- Hangs one end of a payload rail under a quadcopter's hub, through a rubber grommet that keeps vibration from the payload.
- Datum: the rail's axis, which is level.
- The underside of the hub plate is 11.5 mm above it. The plate is 2.5 mm thick and has two 2.9 mm holes, 8.5 mm to either side of the axis, for M2.5 x 6 screws from above.
- The grommet is bought: it fits a 17 mm hole in a 5 mm panel, has 21 mm flanges and takes a 10 mm rail.
- Load: a 2 kg payload on two rails. Each rail runs on 63 mm beyond this hanger, and its other hanger is 154 mm away. With all the payload at that end, a 5 g landing puts 50 x 217 / 154 = 70 N on each hanger there.
- Dry weather and dust.
- Yearly need 2,000, four per craft.

The grommet settles much of this part: a 17 mm bore in a 5 mm thick piece. What remains is to hang that ring from two screws. The threads are short, so I use metal: 6061-T6, milled in profile, tapped from the top and anodised.

The ring is 22 mm outside, which leaves 2.5 mm at the sides and just covers the 21 mm flanges. Above the axis it continues as a 22 mm wide block up to the plate. The full width gives the hanger a flat seat, 22 x 5 mm, and room for the screws beside the bore. Over the bore 3 mm of metal remains.

The M2.5 threads are 4.8 mm deep, and the screws reach 3.5 mm into them. The drilled holes stop at 5.6 mm, because the bore curves in below them.

At 70 N each screw carries 35 N, far below what 3.5 mm of M2.5 thread holds in aluminium.

CAD program (build123d, mm):

```python
"""Rail hanger. The rail's axis is z, through the origin at mid-thickness; +y points up to the hub plate."""

from math import radians, tan
from build123d import *

SIDES = (1, -1)
PITCH = {2: 0.4, 2.5: 0.45, 3: 0.5, 4: 0.7, 5: 0.8}
ARM_Z = 224
HUB_T = 2.5
HUB_GAP = 21
HUB_FLOOR = ARM_Z - HUB_GAP / 2
HUB_BOTTOM = HUB_FLOOR - HUB_T
RAIL_Z = 199.5
HANGER_T = 5
HANGER_D = 22
HANGER_BORE = 17
HANGER_SCREW = 8.5
HANGER_TAP, HANGER_DRILL = 4.8, 5.6


def turned(profile):
    """A half section of (radius, z) points, ready to revolve about z."""
    return Face(Wire.make_polygon([(r, 0, z) for r, z in profile]))


def blind_tap(d, tap, drill):
    """A tapped hole from z = 0 downward, with its drill's point."""
    core = (d - PITCH[d]) / 2
    return Solid.revolve(turned([(0, 0), (d / 2, 0), (d / 2, -tap), (core, -tap), (core, -drill), (0, -drill - core / tan(radians(59)))]), 360, Axis.Z)


def facing(origin, way):
    return Location(Plane(origin, z_dir=way))


HANGER_DROP = HUB_BOTTOM - RAIL_Z
HANGER_TAPS = [((s * HANGER_SCREW, HANGER_DROP, 0), (0, 1, 0)) for s in SIDES]

with BuildPart() as hanger:
    with BuildSketch():
        Circle(HANGER_D / 2)
        Rectangle(HANGER_D, HANGER_DROP, align=(Align.CENTER, Align.MIN))
        Circle(HANGER_BORE / 2, mode=Mode.SUBTRACT)
    extrude(amount=HANGER_T / 2, both=True)
    with Locations(*[facing(*tap) for tap in HANGER_TAPS]):
        add(blind_tap(2.5, HANGER_TAP, HANGER_DRILL), mode=Mode.SUBTRACT)

result = hanger.part
```
